This cover closes the gear room at a robot's shoulder and holds the reducer that swings the lower arm. Datum: shoulder axis at the joint face; x forward, z up.

- Frame: flat face, its edge tangent to R170 at (0, 0) and R88 at (67, −174.5). Fourteen M8 threads lie evenly on a line 13 mm inside, with two 8 mm dowels between them.
- Reducer: body Ø205, flange Ø250 with twelve M8 screws on Ø228, seated 10 mm inside the joint. Its Ø160 output turns in a 180 × 8 seal.
- The arm's lug, 40 mm wide with a 13 mm rubber buffer each side, sweeps at 140 mm radius, starting 19 mm outside the joint. Stop it 2° past 150° forward and 90° back from upright.
- Torque: 1,900 N m peak.
- Crane eye for 250 kg, about 150 mm behind the axis.
- Oil inside, filled and drained here; hosing outside.
- Zeroing: with the arm upright, a 3 mm notch in its lug stands 13 mm behind the axis and runs up from 154 mm above it. One gauge blade must enter it and a notch in this cover.
- Two M6 threads on the outside, for the user's fittings.
- 1,000 a year.

The cover carries the whole arm, so it is ductile iron, sand cast with the reducer's ring upward. One casting brings the ring, both stops and the crane eye.

The plate is 16 mm thick, which leaves the sweeping lug 3 mm. The rim screws' heads are sunk 8.5 mm for the same reason. A raised ring brings the reducer's flange 10 mm inward. Reducer seat, seal seat and dowel holes are cut in one set-up, so that the gears mesh true; the second dowel sits in a slot.

Each stop is a 26 mm boss, 23 mm high. The buffer pushes square to the lug, 132 mm from the axis, so full torque gives 1,900 / 0.132 = 14.4 kN, acting 13 mm off the plate: about 108 MPa in bending. A hard impact is still to be tested.

The 38 mm eye has 19 mm of metal round it, 15 mm thick: 4 MPa under 250 kg. A collar 14 mm high keeps the hose's jet off the output seal. Two M12 plugs serve the oil.

The two M6 threads for the user's fittings are at (−100, −85) and (−62, −123.5), between the stops, where the lug never comes. Under its sweep there is 3 mm of room, so even a 6 mm screw head would be struck: at (−125, 7.5), level with the axis, once the arm leans about 70° back.

The model, in build123d:

```python
"""Gear cover, in the robot's coordinates: x forward, z up, the shoulder axis along y at x = 150, z = 486.5. The joint face is at y = -84, and the outside faces -y."""

import math
from collections import namedtuple
from functools import cache
from build123d import *

Reducer = namedtuple("Reducer", "pilot boss out_circle out_screw out_count body case flange_d flange case_circle case_screw case_count sleeve tube wheel wall motor_face")
Cut = namedtuple("Cut", "kind at out d depth name")
X, Y, Z = Vector(1, 0, 0), Vector(0, 1, 0), Vector(0, 0, 1)
SHOULDER_X, SHOULDER_Z = 150, 486.5
RANGES = ((-180, 180), (-90, 150), (-245, 65), (-200, 200), (-115, 115), (-400, 400))
STOCK = 2.5  # on cast faces that are machined
DRAFT = 1.5
LEAD_IN = 0.5
NOTCH_W = 3  # each axis is at zero when one gauge blade enters the notches of both its links
DOWEL_DEPTH = 9
PITCH = {3: 0.5, 4: 0.7, 5: 0.8, 6: 1, 8: 1.25, 10: 1.5, 12: 1.5, 16: 2, 20: 1.5, 45: 1.5}  # M12, M20 and M45 are fine threads
CLEAR = {3: 3.4, 4: 4.5, 5: 5.5, 6: 6.6, 8: 9, 10: 11, 16: 18.5}
SINK = {4: 8, 5: 10, 6: 11, 8: 15, 10: 18, 16: 34}
BIG = Reducer(72, 160, 104, 10, 12, 205, (19, 76), 250, (30, 52), 228, 8, 12, 80, 60, 81, 106, 128)


def polar(radius, degrees, about=(0, 0)):
    return about[0] + radius * math.cos(math.radians(degrees)), about[1] + radius * math.sin(math.radians(degrees))


SHOULDER = (SHOULDER_X, SHOULDER_Z)
TRAIN_2 = -72  # the way from the shoulder axis to its motor
DRIVE_2 = Plane((SHOULDER_X, -104, SHOULDER_Z), X.rotate(Axis.Y, -TRAIN_2), Y)
FRAME_RIM = 26
GEAR_CASE = [(*SHOULDER, 170), (217, 312, 88)]
CASE_COVER_Y = -100
CASE_RIM_Y = -84
LIFTING_EYE = (2, 603)
CASE_HOLES = [(50, 401.5), (88, 363)]  # for the user's fittings; between the stops, clear of the lug's sweep
EYE_LUG = [(*LIFTING_EYE, 38), (60, 520, 45), (115, 625, 42)]
COLLAR_R, COLLAR_H = 98, 14  # shields the output seal
DAMPER = (60, 18, 13)
SHOULDER_LUG = (-20, 20, -103, 140)
SHOULDER_NOTCH_X = -13
STOP_BOSS = 13
STOP_RADIUS_2 = 140
OVERRUN = 2


def on(axis, level, points):
    """Points of a sketch, laid on the plane across "x" (y, z), "y" (x, z) or "z" (x, y)."""
    return [Vector({"x": (level, u, v), "y": (u, level, v), "z": (u, v, level)}[axis]) for u, v in points]


def within(plane, level, points=((0, 0),)):
    return [plane.from_local_coords((u, v, level)) for u, v in points]


def circle_of(d, count, first=0, about=(0, 0)):
    return [polar(d / 2, first + 360 * k / count, about) for k in range(count)]


def rim(outline, axis="z", level=0, grow=0):
    """The closed line of arcs and tangents round an outline's circles."""
    rings = [(u, v, r + grow) for u, v, r in outline]
    if len(rings) == 1:
        return Wire.make_circle(rings[0][2], Plane(on(axis, level, [rings[0][:2]])[0], z_dir=on(axis, 1, [(0, 0)])[0]))
    normals = [math.degrees(math.atan2(b[1] - a[1], b[0] - a[0]) - math.acos((a[2] - b[2]) / math.dist(a[:2], b[:2]))) for a, b in zip(rings, rings[1:] + rings[:1])]
    edges = []
    for k, (a, b) in enumerate(zip(rings, rings[1:] + rings[:1])):
        start, sweep = normals[k - 1], (normals[k] - normals[k - 1]) % math.copysign(360, a[2])
        edges.append(Edge.make_three_point_arc(*on(axis, level, [polar(a[2], start + sweep * t, a) for t in (0, 0.5, 1)])))
        edges.append(Edge.make_line(*on(axis, level, [polar(a[2], normals[k], a), polar(b[2], normals[k], b)])))
    return Wire(edges)


def sketch(outline, axis="z", level=0, grow=0):
    return Face(rim(outline, axis, level, grow))


def spaced(outline, inset, count, first=0.5):
    """Screw places at even steps along an outline."""
    line = rim(outline, grow=-inset)
    return [(round(p.X), round(p.Y)) for p in (line.position_at((k + first) / count) for k in range(count))]


def pad(outline, axis, start, end, grow=0, edge=0, draft=DRAFT):
    """An outline extruded with draft from start to end, and rounded there."""
    lean = abs(end - start) * math.tan(math.radians(draft))
    way = on(axis, end - start, [(0, 0)])[0]
    solid = Solid.make_loft([rim(outline, axis, start, grow), rim(outline, axis, end, grow - lean)], ruled=True) if draft else Solid.extrude(sketch(outline, axis, start, grow), way)
    return solid.fillet(edge, solid.faces().sort_by(Axis((0, 0, 0), way))[-1].edges()) if edge else solid


def blend(shape, radius):
    """Adds a shape to the part being built, with a fillet where the two meet."""
    add(shape)
    fillet(edges(Select.NEW), radius)


def half_section(points, plane=Plane.XY):
    """The sketch of (radius, height) points that is revolved about the plane's normal."""
    return Face(Wire.make_polygon([plane.from_local_coords((r, 0, z)) for r, z in points]))


def tap_drill(d):
    return round(d - PITCH[d] + 0.01, 1)


def cutter(cut):
    """What one hole takes away, under z = 0. A seat, a step deep in a bore or a reamed hole has a lead-in, a blind thread its deeper tap drill."""
    r, low, point = cut.d / 2, -cut.depth, math.tan(math.radians(20))
    if cut.kind == "tap":
        core, floor = tap_drill(cut.d) / 2, low - 2 * PITCH[cut.d]
        side = [(r, STOCK), (r, low), (core, low), (core, floor), (0, floor - core * point)]
    elif cut.kind == "ream":
        side = [(r + 0.3, STOCK), (r + 0.3, 0), (r, -0.3), (r, low), (r - 0.1, low), (r - 0.1, low - 1), (0, low - 1 - (r - 0.1) * point)]
    elif cut.kind in ("seat", "step"):
        side = [(r + LEAD_IN, 0.5), (r + LEAD_IN, 0), (r, -LEAD_IN), (r, low), (0, low)]
    else:
        side = [(r, 1), (r, low), (0, low - r * point * (cut.kind == "pin"))]
    return Solid.revolve(half_section([(0, side[0][1]), *side]), 360, Axis.Z)


def holes(cuts):
    """Cuts a table of machined holes, seats, spot faces and notches into the part being built."""
    for cut in cuts:
        if cut.kind == "notch":
            start, end = cut.at
            extrude(Plane(start + cut.out * STOCK, end - start, cut.out) * sketch([(0, 0, cut.d / 2), ((end - start).length, 0, cut.d / 2)]), cut.depth + STOCK, dir=-cut.out, mode=Mode.SUBTRACT)
            continue
        with Locations(*(Plane(p, z_dir=cut.out) for p in cut.at)):
            add(cutter(cut), mode=Mode.SUBTRACT)


def zero_notch(start, run, out, depth=2):
    return Cut("notch", [Vector(start), Vector(start) + run], out, NOTCH_W, depth, "zero notch")


def sunk_screws(points, out, size, thickness, sink, name):
    return [Cut("sink", points, out, SINK[size], sink, name), Cut("drill", [p - out * sink for p in points], out, CLEAR[size], thickness - sink + STOCK, name)]


def faced(outline, axis, level, way, grow=0, height=2 * STOCK):
    """Mills the stock off a face, as far as the outline goes."""
    extrude(sketch(outline, axis, level, grow), height, dir=on(axis, way, [(0, 0)])[0], mode=Mode.SUBTRACT)


def case_screws(unit):
    return circle_of(unit.case_circle, unit.case_count, 180 / unit.case_count)


def reducer_cuts(unit, plane):
    """Seats of the reducer's case and output seal in a gear cover."""
    out, face, floor = plane.z_dir, unit.flange[0], unit.case[0] - 1
    return [Cut("seat", within(plane, face), out, unit.body, face - floor, "reducer case"),
            Cut("seat", within(plane, floor), out, unit.boss + 20, 8, "output seal"),
            Cut("bore", within(plane, floor - 8), out, unit.boss + 3, 9, "output clearance"),
            Cut("tap", within(plane, face, case_screws(unit)), out, unit.case_screw, 2 * unit.case_screw, "reducer screws")]


def dowel_slot(dowels, d=8):
    """The second dowel stands in a slot that points at the first."""
    (u0, v0), (u1, v1) = dowels
    return [(*polar(side, math.degrees(math.atan2(v1 - v0, u1 - u0)), (u1, v1)), d / 2 + 0.01) for side in (-1, 1)]


def plug_cuts(points, out, thickness, sunk=2):
    return [Cut("sink", points, out, 20, sunk, "oil plug face"), Cut("tap through", [p - out * sunk for p in points], out, 12, thickness, "oil plugs")]


CASE_SCREWS, CASE_DOWELS = spaced(GEAR_CASE, FRAME_RIM / 2, 14, 0.1), spaced(GEAR_CASE, FRAME_RIM / 2, 14, 0.6)[2:11:8]
CASE_PLUGS = [(250, 270), polar(132, 14, SHOULDER)]


def reducer_recess(unit, plane):
    """The stepped opening that is cored in a gear cover, with the core's print."""
    face, floor = unit.flange[0] + STOCK, unit.case[0] - 1 + STOCK
    r0, r1 = unit.boss / 2 - 1.5, unit.body / 2 - STOCK
    mouth = [(0, -18), (r0 + 8, -18), (r0 + 8, 2), (r0 + 6, 4), (r0, 4)] if unit is BIG else [(0, -16), (r0 - 1, -16)]
    return Solid.revolve(half_section([*mouth, (r0, floor), (r1 - 2.5, floor), (r1, floor + 2.5), (r1, face), (0, face)], plane), 360, Axis(plane.origin, plane.z_dir))


def stop_angle(half_width, radius):
    return math.degrees(math.asin((half_width + DAMPER[2] + STOP_BOSS) / radius)) + OVERRUN


STOPS_2 = [polar(STOP_RADIUS_2, 90 - end - side * stop_angle(SHOULDER_LUG[1], STOP_RADIUS_2), SHOULDER) for end, side in zip(RANGES[1], (-1, 1))]
CASE_COVER_T = CASE_RIM_Y - CASE_COVER_Y
GEAR_COVER_CUTS = [
    *reducer_cuts(BIG, DRIVE_2),
    *sunk_screws(on("y", CASE_COVER_Y, CASE_SCREWS), -Y, 8, CASE_COVER_T, 8.5, "rim screws"),
    zero_notch((SHOULDER_X + SHOULDER_NOTCH_X, CASE_COVER_Y, SHOULDER_Z + 152), Z * 19, -Y, 3),
    Cut("ream", on("y", CASE_RIM_Y, CASE_DOWELS[:1]), Y, 8, DOWEL_DEPTH, "dowel"),
    Cut("tap", on("y", CASE_COVER_Y, CASE_HOLES), -Y, 6, 8, "fitting holes"),
    *plug_cuts(on("y", CASE_COVER_Y, CASE_PLUGS), -Y, CASE_COVER_T)]


@cache
def gear_cover_casting():
    parting = CASE_RIM_Y + STOCK
    with BuildPart() as cover:
        add(pad(GEAR_CASE, "y", parting, CASE_COVER_Y, edge=3))
        add(pad(EYE_LUG, "y", parting, CASE_COVER_Y + 1, edge=4))
        add(pad([(*LIFTING_EYE, 19)], "y", CASE_COVER_Y - 1, parting + 1), mode=Mode.SUBTRACT)
        blend(pad([(*SHOULDER, BIG.flange_d / 2 + 3)], "y", CASE_RIM_Y, DRIVE_2.origin.Y + BIG.flange[0] + STOCK), 3)
        for stop in STOPS_2:
            blend(pad([(*stop, STOP_BOSS)], "y", CASE_COVER_Y + 1, CASE_COVER_Y - 23, edge=3), 3)
        blend(pad([(*SHOULDER, COLLAR_R)], "y", CASE_COVER_Y + 1, CASE_COVER_Y - COLLAR_H, edge=3), 3)
        add(reducer_recess(BIG, DRIVE_2), mode=Mode.SUBTRACT)
    return cover.part


with BuildPart() as cover:
    add(gear_cover_casting())
    extrude(sketch(GEAR_CASE, "y", CASE_RIM_Y, 70) - sketch([(*SHOULDER, BIG.flange_d / 2)], "y", CASE_RIM_Y), 20, dir=Y, mode=Mode.SUBTRACT)
    faced(GEAR_CASE, "y", DRIVE_2.origin.Y + BIG.flange[0], 1)
    faced(dowel_slot(CASE_DOWELS), "y", CASE_RIM_Y, -1, height=DOWEL_DEPTH)
    holes(GEAR_COVER_CUTS)

result = cover.part
```
